A lock nut clamps a drone's propeller on its motor shaft, and something must protect the plastic hub from the turning nut.

- Shaft: 4.98 mm over an M5 thread. It ends 9.8 mm above the hub.
- Hub: glass-filled nylon, with a flat top 15.4 mm across and a 5.1 mm bore.
- Nut: 8.2 mm high, with a 14 mm flange. The thread must fill it completely.
- Clamping force: about 1,000 N.
- However it sits on the shaft, the part may add no more than 0.1 g mm of unbalance.
- It is taken off by hand at each propeller change, outdoors and in the wet.
- Quantity: 12,000 a year.

A plain flat washer does this. The shaft leaves 9.8 - 8.2 = 1.6 mm under the nut. A 1.21 mm sheet fits and lets the shaft show 0.4 mm above the nut, so the pilot can see that the thread is full.

The outside is 15.5 mm and covers the whole hub top. Clamping presses the nylon with about 6 MPa, and the nut rubs on metal.

The bore is 5.2 mm, which drops over the thread easily but can sit 0.11 mm off centre. In aluminium the washer weighs 0.54 g, so that costs 0.06 g mm. In steel it would be about 0.17 and over the limit.

It is stamped from 5052-H32 in a compound die, which pierces and blanks in one stroke and so keeps hole and rim concentric. Tumbling takes off the burr, and anodising protects it in the wet.

CAD program (CadQuery, mm):

```python
"""Propeller washer."""

import cadquery as cq

WASHER_D, WASHER_BORE, WASHER_T = 15.5, 5.2, 1.21

result = (
    cq.Workplane("XY")
    .circle(WASHER_D / 2)
    .circle(WASHER_BORE / 2)
    .extrude(WASHER_T)
)
```
